- Needed: 50,000 a year, for a pocket bicycle tool used in rain and mud.
- Job: drive slotted screws with a 0.8 x 4 mm tip to ISO 2380, and fold away alongside the handle.
- Pivot: a fixed pin 6.9 mm across, which is the datum. A flat washer 14 mm across presses on each side with 120 N; friction on these holds the tool at any angle.
- Folded, it rests on a stop about 3.3 mm to one side of the line through the pin along the handle. The stop's middle is 29 mm from the pin, and the shank should lie nearly parallel to that line.
- Torque at the tip: 2 N m.
- The finished tip, with any coating, must not be over 4 mm wide.

A round rod of 4.5 mm is wide enough to hold the 4 mm tip, so the blade can be cut from it without spreading the end. The rod itself is curled into the eye, with a 7.1 mm bore for the 6.9 mm pin. The shank leaves the eye at a tangent, its inner edge 3.55 mm from the pin's axis, and so meets the stop at 3.3 mm almost parallel. At 36 mm long it reaches 7 mm past the stop's middle.

The eye turns through 215 degrees and ends in a straight 8.5 mm tail, which stops 1.6 mm short of the shank. The pin can't get out.

Curling and milling are done soft. The blade's faces and sides are hollows of 10 mm radius that run out parallel at the tip, so it sits squarely in a slot and thickens into the full rod within 6 mm. The tip is milled 3.96 mm wide, leaving room for the nickel. The 42CrMo4 is then hardened to 52 HRC and plated.

The model, in CadQuery:

```python
"""Screwdriver. The blade's faces and sides are hollow, and parallel at its tip."""

import math

import cadquery as cq

UNDERSIZE = 0.04
ROD_D, DRIVER_LENGTH = 4.5, 36
BLADE_T, BLADE_W, BLADE_HOLLOW_R = 0.8, 4 - UNDERSIZE, 10
DRIVER_CURL, DRIVER_TAIL = 215, 8.5  # the tail stops short of the shank
EYE_BORE = 7.1  # turns freely on the 6.9 mm pin
DRIVER_R = (EYE_BORE + ROD_D) / 2


def curled_wire(diameter, length, radius, curl, tail):
    """A shank along +x that runs at a tangent into an eye round the y axis, and ends in a short tail."""

    def on_eye(angle):
        a = math.radians(angle)
        return radius * math.cos(a), radius * math.sin(a)

    path = (
        cq.Workplane("XZ")
        .moveTo(length, -radius)
        .lineTo(0, -radius)
        .threePointArc(on_eye(-90 - curl / 2), on_eye(-90 - curl))
        .polarLine(tail, -180 - curl)
    )
    return cq.Workplane("YZ", origin=(length, 0, -radius)).circle(diameter / 2).sweep(path)


driver = curled_wire(ROD_D, DRIVER_LENGTH, DRIVER_R, DRIVER_CURL, DRIVER_TAIL)
for plane, size in (("XZ", BLADE_T), ("XY", BLADE_W)):
    offset = size / 2 + BLADE_HOLLOW_R
    hollows = (
        cq.Workplane(plane, origin=(DRIVER_LENGTH, 0, -DRIVER_R))
        .pushPoints([(0, -offset), (0, offset)])
        .circle(BLADE_HOLLOW_R)
        .extrude(ROD_D, both=True)
    )
    driver = driver.cut(hollows)

result = driver
```
